This plate is one flank of a rigid six-wheel toy rover and carries its three axles; two per rover, 40,000 a year. Heights are from the floor, and lengths from the middle axle.

Three 2 mm steel rods turn in it without bushes. The middle one is driven, at 17.3 mm; the others lie 45.5 mm to each side and 1 mm higher. The deck is 3 mm thick with its top at 41.3 mm. Two deck tabs, 10.5 mm wide, enter the plate at 23 mm to each side, and its edge stands against the plate's inner face. Wheel hubs turn 3.6 mm outside that face. A 2.2 mm screw passes through the middle of each slot into the end of the tab, and its 4.2 mm head holds the plate against the deck.

A leaning hand can put 20 N on one plate, at worst through a single deck tab. Stay below 46 mm, to clear the solar wings when they are level, and 10 mm clear of the floor. The plate is in full view and should suggest a rover's suspension. Use is dry but dusty.

The 3.6 mm between deck and hubs takes 3 mm plywood and leaves 0.6 mm for the wheels to float. Laser cutting makes the outline, holes and slots in one setting, so the axle positions do not depend on assembly.

Three legs under two arches give the look of a suspension in one rigid piece. Each foot is 10 mm wide, which leaves 3.9 mm of wood beside a 2.2 mm hole. The middle hole is centred at 17.2 mm, because the plate rests on top of its rod.

The deck slots are 10.7 × 3.1 mm with 2.35 mm of wood above and below. The screw heads bear on 0.55 mm of each strip. A hand over one tab spreads 20 N along the lower strip: 20 × 10.7 / 8 = 27 N mm on 2.8 mm³, or about 10 MPa, which plywood bears. The top edge ends at 43.7 mm, clear of the level wings, and the middle foot at 12.3 mm.

The model, in build123d:

```python
"""Side plate. x runs fore and aft, y is the height above the floor."""

from build123d import *

PLY = 3  # basswood plywood, one sheet for every wooden piece; the slots follow the thickness of each batch
SLOT_PLAY, TAB_PLAY = 0.1, 0.2  # across the sheet, and along the tab
SLOT_W = PLY + SLOT_PLAY
DECK_TOP = 41.3
DECK_UNDER = DECK_TOP - PLY
SIDE_TAB, SIDE_TAB_Y = 10.5, 23
AXLE_PITCH = 45.5
RAIL = 2.4  # wood above and below the slots
RAIL_L = 68
ARCH_FROM, ARCH_TO = 10.3, 30.5  # the level top of each arch
FOOT, FOOT_R = 10, 3
AXLE_HOLE = 2.2
LEG_DROP = 1
AXLE_D = 2
WHEEL_D = 34.6
AXLE_Z = WHEEL_D / 2
IDLER_Z = AXLE_Z + LEG_DROP

top, arch = DECK_TOP + RAIL, DECK_UNDER - RAIL
knee, sole = IDLER_Z + FOOT / 2, IDLER_Z - FOOT / 2
drive_hole_z = AXLE_Z - (AXLE_HOLE - AXLE_D) / 2  # the plate rests on the drive axle
toe, heel = AXLE_PITCH + FOOT / 2, AXLE_PITCH - FOOT / 2
half = [(RAIL_L / 2, top), (toe, knee), (toe, sole), (heel, sole), (heel, knee), (ARCH_TO, arch), (ARCH_FROM, arch), (FOOT / 2, knee), (FOOT / 2, sole - LEG_DROP)]
with BuildPart() as plate:
    with BuildSketch() as outline:
        Polygon(*[(-x, y) for x, y in half], *half[::-1], align=None)
        fillet(outline.vertices().filter_by_position(Axis.Y, 0, AXLE_Z), FOOT_R)
        with Locations((-AXLE_PITCH, IDLER_Z), (0, drive_hole_z), (AXLE_PITCH, IDLER_Z)):
            Circle(AXLE_HOLE / 2, mode=Mode.SUBTRACT)
        with Locations(*[(x, DECK_TOP - PLY / 2) for x in (-SIDE_TAB_Y, SIDE_TAB_Y)]):
            Rectangle(SIDE_TAB + TAB_PLAY, SLOT_W, mode=Mode.SUBTRACT)
    extrude(amount=PLY)

result = plate.part
```
